We need the rim that joins a driven wheel's tyre to its gearbox, on a driverless factory vehicle.

Measure from the tyre's inner face, outward. The gearbox's turning drum has a 150 mm flange whose face lies at 12 mm, with eight M6 threads on a 134 mm circle. From that face a 111.96 mm pilot runs out to 40 mm. A flat cap, 152 mm across and 3 mm thick, is screwed to the pilot's end.

The rubber tyre is 200 mm outside and 45 mm wide, and is vulcanised in place. It must not creep round or sideways.

The wheel carries up to 2 kN, 1.2 kN sideways when the vehicle turns on the spot, and 100 Nm at peak. Floors are wet with coolant and oil. We build 400 a year.

Everything here is round about one axis, so the hub is turned from C45, which also stands the heat and pressure of vulcanising.

A 10 mm web lies against the drum's flange, from 12 to 22 mm. Its 112 mm bore centres on the pilot, and eight 6.6 mm holes take the screws. At peak torque each screw has to hold only 100 / 0.067 / 8 = 190 N, which friction under the heads does easily.

Both sides are recessed to 154 mm. That clears the drum's flange by 2 mm all round and the cap by 1 mm. The rim is 170 mm outside, so 8 mm of steel remains, and 15 mm is left for rubber.

Two grooves, 4 mm wide and 1.5 mm deep, start 8 mm from each edge. The rubber fills them and is locked against sideways scrub, so the bond doesn't hold it alone. Against creeping round it does, as the grooves are plain rings: peak torque shears the bond by 100 / 0.085 / (π × 170 × 45) = 0.05 MPa, and rubber vulcanised onto a blasted and primed rim stands well over 1 MPa. Under the grooves the rim is still 6.5 mm thick.

The part in CadQuery (millimetres):

```python
"""Wheel hub."""

import cadquery as cq

CLEAR = {3: 3.4, 4: 4.5, 5: 5.5, 6: 6.6, 8: 9, 10: 11}  # clearance holes
LEAD_IN = 0.5
WHEEL_W = 45
HUB_D, HUB_BORE, HUB_RECESS, HUB_WEB, HUB_PCD = 170, 112, 154, (12, 22), 134
TYRE_KEYS, TYRE_KEY = (8, 33), (4, 1.5)  # grooves that key the tyre to the rim: where they start; wide, deep


r, recess, bore, c = HUB_D / 2, HUB_RECESS / 2, HUB_BORE / 2, LEAD_IN
wide, deep = TYRE_KEY
keys = [p for z in TYRE_KEYS for p in ((r, z), (r - deep, z), (r - deep, z + wide), (r, z + wide))]

result = (
    cq.Workplane("XZ")
    .polyline([(r, 0), *keys, (r, WHEEL_W), (recess + c, WHEEL_W), (recess, WHEEL_W - c), (recess, HUB_WEB[1]), (bore, HUB_WEB[1]), (bore, HUB_WEB[0] + c),
               (bore + c, HUB_WEB[0]), (recess, HUB_WEB[0]), (recess, c), (recess + c, 0)])
    .close()
    .revolve(360, (0, 0, 0), (0, 1, 0))
    .copyWorkplane(cq.Workplane("XY", origin=(0, 0, HUB_WEB[1])))
    .polarArray(HUB_PCD / 2, 0, 360, 8)
    .hole(CLEAR[6], HUB_WEB[1] - HUB_WEB[0] + 1)
)
```
